Patch cables screw to a vacuum feedthrough by a nut at each end, 1,000 nuts a year. The nut rides loose on a fixed steel ferrule and must never come off. Positions run back from the ferrule's tip.

- The mating sleeve between cable and feedthrough has a 1/4-36 UNS external thread and ends at 9.81 mm; at least 2.5 mm must engage.
- The nut pulls on a collar Ø5.55 mm, from 12.1 to 13.3 mm. Behind it the ferrule is Ø4.6 mm.
- A Ø5.85 mm tube begins at 15.6 mm. At the vacuum end its first 1.3 mm is Ø4.6 mm, with a weld bead 0.05 mm high to pass.
- The nut goes on from behind before the tube is joined, and floats at least 1 mm.
- Gloved fingers tighten it to 0.3 Nm; the cable may pull 50 N.
- One nut works at 1.3e-8 mbar, without grease or plating.

Bare metal in vacuum points to stainless: 304, turned from bar.

The back wall does the pulling. Its 4.8 mm bore slips over the Ø4.6 ferrule and the weld bead but not over the collar or the Ø5.85 tube, so the nut is captive. At 0.8 mm thick it leaves 15.6 - 13.3 - 0.8 = 1.5 mm of float at the air end. Tightening gives roughly 300/(0.2 × 6.35) = 236 N; with the 50 N pull, the 6.1 mm² ring of contact sees 47 MPa.

The nut is 7.1 mm long, which puts its mouth at 7.0 mm and engages 2.8 mm of thread, four turns. Behind the 5.2 mm of thread, 1.1 mm of plain Ø5.65 hole gives the tap room and passes the collar.

Outside, a diamond knurl on Ø7.9 gives gloves a grip. Dry stainless threads can gall, so the nut is for finger torque only.

The part in CadQuery (millimetres):

```python
"""Coupling nut. Mouth at z = 0."""

from math import pi, radians, tan
import cadquery as cq

EDGE = 0.1  # broken edges
NUT_D, NUT_L, NUT_CHAMFER = 7.9, 7.1, 0.25
BAND_D, BAND_L = 7.6, 2.5
KNURL_FROM = BAND_L + (NUT_D - BAND_D) / 2
KNURL_TEETH, KNURL_DEPTH, KNURL_ANGLE = 48, 0.12, 15
THREAD_D = 6.35
THREAD_L = 5.2
CORE_D = 5.65
BACK_BORE, BACK_T = 4.8, 0.8  # the bore passes over the weld bead


def stepped(*rows):
    """Corners of the half section of a stepped shaft; a row is diameter, from, to."""
    outside = [(d / 2, z) for d, start, end in rows for z in (start, end)]
    return [(0, rows[0][1]), *outside, (0, rows[-1][2])]


def knurl_furrow(lefthand):
    """One helical vee of the nut's diamond knurl."""
    lead = pi * NUT_D / tan(radians(KNURL_ANGLE))
    helix = cq.Wire.makeHelix(
        lead, NUT_L - BAND_L, NUT_D / 2, center=cq.Vector(0, 0, BAND_L), lefthand=lefthand
    )
    section = cq.Plane(origin=(NUT_D / 2, 0, BAND_L), xDir=(-1, 0, 0), normal=(0, 0, 1))
    return cq.Workplane(section).polygon(3, 2 * KNURL_DEPTH).sweep(helix, isFrenet=True).val()


furrows = [knurl_furrow(lefthand) for lefthand in (False, True)]

bore = (
    cq.Workplane("XZ")
    .polyline(
        stepped(
            (THREAD_D, 0, THREAD_L),
            (CORE_D, THREAD_L, NUT_L - BACK_T),
            (BACK_BORE, NUT_L - BACK_T, NUT_L),
        )
    )
    .close()
    .revolve(360, (0, 0), (0, 1))
)
nut = (
    cq.Workplane("XZ")
    .polyline(stepped((BAND_D, 0, BAND_L), (NUT_D, KNURL_FROM, NUT_L)))
    .close()
    .revolve(360, (0, 0), (0, 1))
    .cut(bore)
)
nut = nut.faces("<Z").edges().chamfer(EDGE)
nut = nut.faces(">Z").edges(cq.selectors.RadiusNthSelector(-1)).chamfer(NUT_CHAMFER)

for furrow in furrows:
    ring = [
        furrow.rotate(cq.Vector(0, 0, 0), cq.Vector(0, 0, 1), i * 360 / KNURL_TEETH)
        for i in range(KNURL_TEETH)
    ]
    nut = nut.cut(cq.Workplane(obj=cq.Compound.makeCompound(ring)))

result = nut
```
